A lead-screw motor has to be held beside an upright plate, with its axis parallel to the plate. Design the piece between them.

- Motor: NEMA 17, 42 mm square, 22 mm pilot, four M3 threads on a 31 mm square.
- The motor's axis is 28 mm from the plate's face.
- Plate: two M4 threads, 28 mm to each side of the axis and 6 mm behind the motor's mounting face, on the side of its body.
- Push and pull along the screw: 100 N, 150 N at the peak.
- Splash water, outdoors.
- 400 a year.

An L-shaped bracket does this with one piece, and at 400 a year a sawn length of 6061-T6 angle, then drilled, needs no tool. The size is 50 × 15 × 4 mm, 70 mm long. Stock angle seldom has so short a leg, so one leg of a 50 × 50 × 4 mm angle is sawn down to 15 mm.

The long leg carries the motor. Its far edge is 50 mm from the plate, 1 mm past the motor's body. The short leg runs up beside the motor: 28 − 21 mm leaves 7 mm there, so the 4 mm wall keeps 3 mm of air.

The plate's screws sit outside the motor's width, where their heads are clear of it and a key reaches them. That sets the length: 28 mm to each side plus 7 mm of edge.

At the peak, 150 N × 24 mm bends the long leg at its corner. Over 70 × 4 mm that is about 19 MPa. A 22.1 mm hole centres the motor by its pilot. The piece is anodised.

The model, in build123d:

```python
"""Stepper angle.

The plate's face is on x = 0 and the motor's mounting face on y = 4, with its body toward +Y; its axis is at x = 28, z = 0.
BULKHEAD_Y (the plate's face), SCREW_X and SCREW_Y (the motor's axis) and STEPPER_Z (its mounting face) are places in the machine's own frame, whose Z is this piece's Y.
"""

import math
from collections import namedtuple
from build123d import *

BULKHEAD_Y = 371
SCREW_X = 68
SCREW_Y = 343
STEPPER_Z = 113
CUT = Mode.SUBTRACT
EAST = (1, 0, 0)
NORTH = (0, 1, 0)
SIDES = (1, -1)
CORNERS = [(1, 1), (-1, 1), (1, -1), (-1, -1)]
PITCH = {2.5: 0.45, 3: 0.5, 4: 0.7, 5: 0.8, 6: 1, 8: 1.25, 9.73: 0.907, 20: 1.5, 25: 1.5}
CLEAR = {2.5: 2.9, 3: 3.4, 4: 4.5, 5: 5.5, 6: 6.6, 8: 9}
Bore = namedtuple("Bore", "at along d depth tap sink ream", defaults=(0, 0, False))  # tap: the thread's pitch


def sin(degrees):
    return math.sin(math.radians(degrees))


def tan(degrees):
    return math.tan(math.radians(degrees))


def grid(dx, dy, x=0, y=0):
    return [(x + s * dx / 2, y + t * dy / 2) for s, t in CORNERS]


def core(size, pitch=None):
    """The tap drill."""
    return round(size - (pitch or PITCH[size]), 1)


def cylinder(d, at, along, length):
    return Solid.make_cylinder(d / 2, length, Plane(at, z_dir=along))


def drill(bores):
    """Cuts the holes; a tapped one is at its major diameter, with the core hole three pitches deeper."""
    cores = [cylinder(core(b.d, b.tap), b.at, b.along, b.depth + 3 * b.tap) for b in bores if b.tap]
    sinks = [Solid.make_cone(b.sink / 2, b.d / 2, (b.sink - b.d) / 2, Plane(b.at, z_dir=b.along)) for b in bores if b.sink]
    for tools in ([cylinder(b.d, b.at, b.along, b.depth) for b in bores], cores, sinks):
        if tools:
            add(tools, mode=CUT)


def corner(a, b, c, radius):
    """Centre, radius and the two tangent points of the arc that rounds b."""
    u, v = (a - b).normalized(), (c - b).normalized()
    half = u.get_angle(v) / 2
    return b + (u + v).normalized() * radius / sin(half), radius, b + u * radius / tan(half), b + v * radius / tan(half)


def outline(points):
    """A face inside the corners (x, y) or (x, y, radius)."""
    spots, edges, ends = [Vector(p[0], p[1]) for p in points], [], []
    for k, p in enumerate(points):
        if len(p) > 2 and p[2]:
            centre, radius, start, end = corner(spots[k - 1], spots[k], spots[(k + 1) % len(spots)], p[2])
            edges.append(Edge.make_three_point_arc(start, centre + (spots[k] - centre).normalized() * radius, end))
            ends.append((start, end))
        else:
            ends.append((spots[k], spots[k]))
    edges += [Edge.make_line(a[1], b[0]) for a, b in zip(ends, ends[1:] + ends[:1]) if (a[1] - b[0]).length > 1e-6]
    face = Face(Wire(edges))
    return face if face.normal_at().Z > 0 else -face


def prism(face, z0, z1, mode=Mode.ADD, plane=Plane.XY):
    extrude(plane.offset(z0) * face, z1 - z0, dir=plane.z_dir, mode=mode)


STEPPER_ANGLE = (50, 15, 4, 70)
STEPPER_ANGLE_Z = STEPPER_Z - STEPPER_ANGLE[2]
STEPPER_ANGLE_HOLES = [(SCREW_X + s * 28, STEPPER_Z + 6) for s in SIDES]
STEPPER_ANGLE_BORES = ([Bore((BULKHEAD_Y - SCREW_Y, -1, 0), NORTH, 22.1, 7)] + [Bore((x, -1, z), NORTH, CLEAR[3], 7) for x, z in grid(31, 31, BULKHEAD_Y - SCREW_Y)]  # NEMA 17
                       + [Bore((-1, z - STEPPER_ANGLE_Z, x - SCREW_X), EAST, CLEAR[4], 7) for x, z in STEPPER_ANGLE_HOLES])
size = STEPPER_ANGLE
bores = STEPPER_ANGLE_BORES

w, h, wall, length = size
with BuildPart() as part:
    prism(outline([(0, 0), (w, 0), (w, wall), (wall, wall), (wall, h), (0, h)]), -length / 2, length / 2)
    drill(bores)

result = part.part
```
